Between a cutter and a spot-welder, the free end of a brass strip, 10 x 0.3 mm, has to be led along and then held up as a cut tab. Heights are from the deck, lengths from the electrode's axis. The strip's underside runs at 122 mm; the lower electrode is 22 mm in diameter, and the lowered blade begins at 88 mm. Suction cups, 8 mm across, come down on the tab at 20 and 60 mm, on a carrier whose underside stops at 130.8 mm. A column's face, 42 mm behind the strip's centre, offers two M5 screws 18 mm apart, at 50 mm and 114 mm up. Two 4 mm air tubes and a 3 mm lead must pass down at 50 mm, 20 mm behind the centre. Make 36 a year.

The strip arrives unsupported from the cutter, so its end may droop, and cups must still reach it from above. I mill an open-topped bracket from 6061, 62 mm long, and anodise it.

- **Ends:** it stops 3 mm from the electrode and 12 mm from the lowered blade.
- **Ramp:** the cutter end starts at 117.5 mm and rises to the channel's floor, so it catches an end that droops by up to 4.5 mm.
- **Channel:** the floor is 10.6 mm wide for the 10 mm strip, and the sides flare to 14.6 mm at the top. An 8 mm cup fits between them, and they keep the tab centred. The channel is milled last, so that floor and sides are true to each other.
- **Height:** the top lies at 124.5 mm, 6.3 mm under the cups' carrier.
- **Tubes:** a 16 mm hole takes all three lines and leaves 4.7 mm of metal beside the channel.
- **Fixing:** two M5 threads, 12 mm deep, in the face at the column.

The part in build123d (millimetres):

```python
"""Strip track. The electrode's axis is at X = 700, the strip's centre at Y = 0 and the deck at Z = 0."""

from build123d import *

Y = Vector(0, 1, 0)
Z = Vector(0, 0, 1)
ORIGIN = [(0, 0, 0)]
PITCH = {3: 0.5, 4: 0.7, 5: 0.8, 6: 1, 8: 1.25, 12: 1.75}
TAP_DRILL = {3: 2.5, 4: 3.3, 5: 4.2, 6: 5, 8: 6.8, 12: 10.2}
STRIP_H = 122
CHANNEL = (10.6, 2.5)
CHANNEL_FLARE = 2
WELD_X = 700
HEAD = (66, 36, 128)
BACK_PLATE = 24
COLUMN = (30, 20)
WELD_COLUMN_X = 50
TRACK_X, TRACK_H, TRACK_RAMP, TRACK_WAY, TRACK_SCREWS = (714, 776), 108, (16, 7), (750, 20, 16), (18, 114)
NEST_POST = (30, 18)


def aim(point, way, x_dir=None):
    return Location(Plane(origin=Vector(point), x_dir=x_dir, z_dir=way))


def span(size, middle=0):
    return middle - size / 2, middle + size / 2


def grid(x_apart, y_apart, z=0, middle=(0, 0)):
    """Two or four points about a middle."""
    return [(x, y, z) for x in sorted(set(span(x_apart, middle[0]))) for y in sorted(set(span(y_apart, middle[1])))]


def prism(plane, corners, thickness, mode=Mode.ADD):
    """An outline through corners (u, v) or (u, v, radius), extruded to both sides of its plane."""
    with BuildSketch(plane) as outline:
        Polygon(*[c[:2] for c in corners], align=None)
        for corner in corners:
            if len(corner) == 3:
                fillet(outline.vertices().sort_by_distance(corner[:2])[0], corner[2])
    extrude(outline.sketch, thickness / 2, both=True, mode=mode)


def rounds(d, length, points=ORIGIN, way=Z, mode=Mode.ADD):
    with Locations(*[aim(p, way) for p in points]):
        Cylinder(d / 2, length, align=(Align.CENTER, Align.CENTER, Align.MIN), mode=mode)


def holes(d, depth, points=ORIGIN, way=Z):
    rounds(d, depth, points, way, Mode.SUBTRACT)


def tapped(m, depth, points=ORIGIN, way=Z):
    """Blind threads, with the tap drill's run-out."""
    holes(m, depth, points, way)
    holes(TAP_DRILL[m], depth + 2.5 * PITCH[m], points, way)


WELD_COLUMN_AT = (WELD_X + WELD_COLUMN_X, HEAD[1] / 2 + BACK_PLATE + COLUMN[1] / 2)


def channel(x):
    """A groove for the strip, between two places along X, with flared sides that centre it."""
    half, top = CHANNEL[0] / 2, STRIP_H + CHANNEL[1]
    side = [(half, STRIP_H), (half, top - CHANNEL_FLARE), (half + CHANNEL_FLARE, top)]
    prism(Plane.YZ.offset(sum(x) / 2), side + [(-y, z) for y, z in reversed(side)], x[1] - x[0], Mode.SUBTRACT)


def strip_track_blank():
    (front, back), top, near, far = TRACK_X, STRIP_H + CHANNEL[1], -NEST_POST[1] / 2, WELD_COLUMN_AT[1] - COLUMN[1] / 2
    with BuildPart() as blank:
        prism(Plane.XZ.offset(-(near + far) / 2), [(front, TRACK_H), (back, TRACK_H), (back, top - TRACK_RAMP[1]), (back - TRACK_RAMP[0], top), (front, top)], far - near)
        holes(TRACK_WAY[2], top - TRACK_H, [(*TRACK_WAY[:2], TRACK_H)])  # for the head's tubes
        tapped(5, 12, grid(TRACK_SCREWS[0], 0, TRACK_SCREWS[1], (WELD_COLUMN_AT[0], far)), -Y)
    return blank.part


with BuildPart() as track:  # leads the strip's end from the die to the electrodes, and carries the cut tab under the cups
    add(strip_track_blank())
    channel(TRACK_X)

result = track.part
```
